The barrel is the steered body of a vibrating knife head. Depths are from its top face.
- Outside: 40 H7 holder, down to 120 mm. A collar fixes with four M3 screws at depths 5, 20, 35 or 50 mm. Two opposite lugs, 7.9 mm wide, backs 18 mm from the axis, reach 70 mm deep.
- Two 32 x 7 mm bearing rings, the lower seated 53 mm deep; four M4 screws at 30 mm wedge the spacer between them.
- 12 mm plunger, 5 mm stroke, in a 16 x 20 mm bush from 127 mm.
- Key at 104 mm, 90 degrees from the lugs: pilot 24 x 6 mm, head 38 x 9 mm seated 12.7 mm from the axis.
- Below 124.5 mm: spring 39.6 mm outside, 36.4 mm inside; cap of 33 mm bore sliding 18 mm, held by a 5 mm rivet head, released by a twist past a sprung ball below the key.
- Blade screw reached 174.5 to 179.5 mm deep, opposite the key.
- M6 oil screw at 41 mm, opposite the key. A 27 mm nut under the lower bearing, down to 58 mm.
- Two M3 screws hold the key, 15 mm above and below its middle.
- Felt wiper 20 x 3 mm, 148 to 151 mm deep. Below it a 15 mm blade holder, its 3 mm cross pin driven in line with the lugs at 155 mm, with the plunger at the top of its stroke.
- The cap's rivet rests at 165.5 mm, its end 14.3 mm from the axis; the ball sits in a 6 x 7 mm press-in sleeve at 163 mm.
- Load 500 N axially, 1.5 kN in a jam; 0.2 N m.
- 300 a year.

One piece has to line up holder, bearings, bush and cap, so I turn and bore it from both ends out of 7075. Slots are milled on an indexer. The outside is ground to 39.96 mm, and hard anodising brings it to 40 g6 with a skin that bears repeated changes.

The 32 mm bearing bore leaves a 4 mm wall. The lug grooves cut this to 1.9 mm. Their floors lie 0.1 mm clear of the lugs, so the collar slides to each height. A shoulder at 53 mm takes the lower bearing.

Below the 40 mm part, a 36 mm pilot centres the spring and its face stops the cap. The nose is 32.9 mm, a sliding fit in the cap. A closed slot 5.2 mm wide guides the rivet; a sloping slot leads past the ball to an open one, 32 degrees round. The window for the blade screw is 10.5 mm long, so the screw can be reached wherever the plunger stops.

The part in build123d (millimetres):

```python
"""Barrel."""

import math
from build123d import *

LEAD_IN = 0.5
SWIVEL_BEARING = (8, 22, 7)  # 708A, angular contact, matched back to back: clamping their inner rings preloads them
NECK_BEARING = (20, 32, 7)  # 6804
GUIDE_BUSH = (12, 16, 20)  # sintered bronze
HOUSING_Z = 214
CRANK_UP = 82
THROW = 2.5
ROD_L = 35
CAP_TRAVEL = 18
CRANK_Z = HOUSING_Z + CRANK_UP
WRIST_Z = CRANK_Z + THROW - ROD_L
SWIVEL_TOP = -10.5
SWIVEL_LOW = SWIVEL_TOP - 2 * SWIVEL_BEARING[2]
PLUNGER_L = 190
CROSS_PIN_UP = 5
HOLDER_L = 20
CLAMP_UP = 5.5
PLUNGER_Z = WRIST_Z + SWIVEL_LOW
HOLDER_Z = PLUNGER_Z - PLUNGER_L
WIPER_D = 20
WIPER_T = 3
WIPER_LIP = 1
MOUTH_D = 16.5
NECK_BORE = 13
NECK_SHOULDER = -14
NECK_SPACER_L = 30
NECK_PRELOAD = 0.1  # the outer spacer is longer than the inner by the bearings' end play, faced to suit for 200 N of preload
NECK_LOW = NECK_SHOULDER - 2 * NECK_BEARING[2] - NECK_SPACER_L
BARREL_Z = HOUSING_Z - 5
BARREL_D, BARREL_L, NOSE_D, NOSE_END, TIP_D, TIP_END = 39.96, 124.5, 32.9, -171.5, 27, -185
BARREL_SEAT = HOUSING_Z + NECK_LOW - NECK_PRELOAD / 2 - BARREL_Z
TAPER, TAPER_L = 0.5, 2  # leads the barrel into the holder
SPRING_PILOT, SPRING_PILOT_L = 36, 1.5  # centres the spring's end coil on the shoulder, and its face stops the cap
SPRING_PILOT_Z = -BARREL_L - SPRING_PILOT_L
BUSH_TOP, OIL_ROOM, OIL_ROOM_Z = -127, 28, -83
WIPER_Z = BUSH_TOP - GUIDE_BUSH[2] - WIPER_LIP - WIPER_T
BARREL_NOSE = [(TIP_D, TIP_END, 0.8), (TIP_D, NOSE_END), (NOSE_D, NOSE_END, LEAD_IN), (NOSE_D, SPRING_PILOT_Z), (SPRING_PILOT, SPRING_PILOT_Z, LEAD_IN),
               (SPRING_PILOT, -BARREL_L), (BARREL_D - 2 * TAPER, -BARREL_L), (BARREL_D, TAPER_L - BARREL_L)]
BARREL_TOP = [(BARREL_D, 0, LEAD_IN)]
BARREL_LOWER_BORE = [(MOUTH_D, TIP_END, LEAD_IN), (MOUTH_D, BUSH_TOP - GUIDE_BUSH[2]), (GUIDE_BUSH[1], BUSH_TOP - GUIDE_BUSH[2] + LEAD_IN), (GUIDE_BUSH[1], BUSH_TOP), (NECK_BORE, BUSH_TOP)]
BARREL_UPPER_BORE = [(NECK_BORE, OIL_ROOM_Z), (OIL_ROOM, OIL_ROOM_Z), (OIL_ROOM, BARREL_SEAT), (NECK_BEARING[1], BARREL_SEAT), (NECK_BEARING[1], 0, LEAD_IN)]
WIPER_GROOVE = [(WIPER_D, WIPER_Z, WIPER_Z + WIPER_T)]
LOCK_Z = -30
LOCK_ANGLES = (45, 135, 225, 315)
OIL_Z = -41
COLLAR_ROWS = [-5 - 15 * k for k in range(4)]
COLLAR_ANGLES = [side + a for side in (0, 180) for a in (-22, 22)]
LUG_W, LUG_BACK, LUG_GROOVE_L = 8, 18, 75
LUG_FLOOR = LUG_BACK - 0.1  # the lugs slide clear of their grooves' floors when the collar's height is set
GUIDE_Z = -104
GUIDE_L = 38
GUIDE_W = 9
GUIDE_FLOOR = 12.7
GUIDE_PILOT = (24, 6)
GUIDE_SCREWS = (-15, 15)
GUIDE_PLAY = 0.2
RIVET_Z = 43.5
RIVET_HEAD = 5
RIVET_SLOT = 5.2
RIVET_FLOOR = 13.6
RIVET_R = 14.3
CATCH_ANGLE, TWIST, RAMP_RISE, RAMP_W, RAMP_SHORT = 90, 32, 5, 5.5, 1.1
GUIDE_SLOT_ANGLE, ENTRY_ANGLE = CATCH_ANGLE - TWIST / 2, CATCH_ANGLE + TWIST / 2
STOP_Z = RIVET_Z - RIVET_HEAD / 2 - BARREL_Z
RIVET_SLOTS = [(GUIDE_SLOT_ANGLE, STOP_Z, STOP_Z + CAP_TRAVEL + RIVET_HEAD + 0.5), (ENTRY_ANGLE, NOSE_END - RIVET_SLOT, STOP_Z + RAMP_RISE + RIVET_HEAD + 0.5)]  # angle, from, to
RAMP_RUN = (RIVET_R + NOSE_D / 2) * math.sin(math.radians(TWIST / 2))
RAMP_L, RAMP_SLOPE = math.hypot(RAMP_RUN, RAMP_RISE) - 2 * RAMP_SHORT + RAMP_W, math.degrees(math.atan2(RAMP_RISE, RAMP_RUN))
CATCH_D = 6
CATCH_RIM = 6.5
CATCH_COUNTERBORE, CATCH_FLOOR, CATCH_Z = CATCH_RIM + 0.1, RIVET_FLOOR - 1, RIVET_Z + RAMP_RISE / 2 - BARREL_Z
CLAMP_WINDOW = 5.5
CLAMP_Z = HOLDER_Z - HOLDER_L + CLAMP_UP - BARREL_Z
PIN_ACCESS_D, PIN_ACCESS_Z = 4, HOLDER_Z + CROSS_PIN_UP - BARREL_Z
DOWN = (Align.CENTER, Align.CENTER, Align.MAX)
X = Vector(1, 0, 0)
Z = Vector(0, 0, 1)


def facing(point, normal, x_dir=None):
    """A place whose z points along normal."""
    return Plane(origin=point, x_dir=x_dir, z_dir=normal).location


def radial(angle, r, z):
    """A place on a round piece, looking outward, with its x along the piece's axis."""
    out = X.rotate(Axis.Z, angle)
    return facing(out * r + Z * z, out, Z)


def half_section(outside, inside=()):
    """The section to revolve, from an outer and an inner outline that both run upward."""
    ends = [] if inside and inside[-1][1] == outside[-1][1] else [(0, outside[-1][1])] + [(0, (inside or outside[:1])[-1][1])]
    points = [*outside, *ends, *inside[::-1]]
    with BuildSketch(Plane.XZ) as section:
        Polygon(*[(p[0] / 2, p[1]) for p in points], align=None)
        for d, z, size in (p for p in points if len(p) == 3):
            corner = section.vertices().sort_by_distance((d / 2, z, 0))[0]
            chamfer(corner, size) if size > 0 else fillet(corner, -size)
    return section.sketch


def grooves(rows, inside=False):
    """The section of turned grooves (floor diameter, from, to)."""
    with BuildSketch(Plane.XZ) as section:
        for d, z0, z1 in rows:
            with Locations((d / 2, z0)):
                Rectangle(3, z1 - z0, align=(Align.MAX if inside else Align.MIN, Align.MIN))
    return section.sketch


def hole(d, depth, lead_in=0):
    """A hole down from each current place."""
    Cylinder(d / 2, depth, align=DOWN, mode=Mode.SUBTRACT)
    if lead_in:
        Cone(d / 2, d / 2 + lead_in, lead_in, align=DOWN, mode=Mode.SUBTRACT)


r = BARREL_D / 2
with BuildPart() as barrel:
    revolve(half_section(BARREL_NOSE + BARREL_TOP, BARREL_LOWER_BORE + BARREL_UPPER_BORE), Axis.Z)
    revolve(grooves(WIPER_GROOVE, inside=True), Axis.Z, mode=Mode.SUBTRACT)
    with BuildSketch(*[Plane(radial(a, LUG_FLOOR, 0)) for a in (0, 180)]):
        SlotOverall(2 * LUG_GROOVE_L, LUG_W)
    with BuildSketch(Plane(radial(90, GUIDE_FLOOR, GUIDE_Z))):
        SlotOverall(GUIDE_L + GUIDE_PLAY, GUIDE_W + GUIDE_PLAY)
    for angle, start, end in RIVET_SLOTS:
        with BuildSketch(Plane(radial(angle, RIVET_FLOOR, (start + end) / 2))):
            SlotOverall(end - start, RIVET_SLOT)
    with BuildSketch(Plane(radial(CATCH_ANGLE, RIVET_FLOOR, CATCH_Z))):
        SlotOverall(RAMP_L, RAMP_W, rotation=RAMP_SLOPE - 90)
    with BuildSketch(Plane(radial(-90, 5, CLAMP_Z - THROW))):
        SlotCenterToCenter(2 * THROW, CLAMP_WINDOW)
    extrude(amount=r, mode=Mode.SUBTRACT)
    with BuildSketch(Plane(radial(90, GUIDE_FLOOR, GUIDE_Z))):
        SlotOverall(*GUIDE_PILOT)
    extrude(amount=-GUIDE_FLOOR, mode=Mode.SUBTRACT)
    with Locations(*[radial(90, GUIDE_FLOOR, GUIDE_Z + z) for z in GUIDE_SCREWS]):
        hole(3, GUIDE_FLOOR)
    with Locations(radial(CATCH_ANGLE, r, CATCH_Z)):
        hole(CATCH_D, r)
        hole(CATCH_COUNTERBORE, r - CATCH_FLOOR)
    with Locations(radial(0, r, PIN_ACCESS_Z)):
        hole(PIN_ACCESS_D, BARREL_D)
    with Locations(*[radial(a, r, z) for a in COLLAR_ANGLES for z in COLLAR_ROWS]):
        hole(3, 8)
    with Locations(*[radial(a, r, LOCK_Z) for a in LOCK_ANGLES]):
        hole(4, 8)
    with Locations(radial(-90, r, OIL_Z)):
        hole(6, 8)

result = barrel.part
```
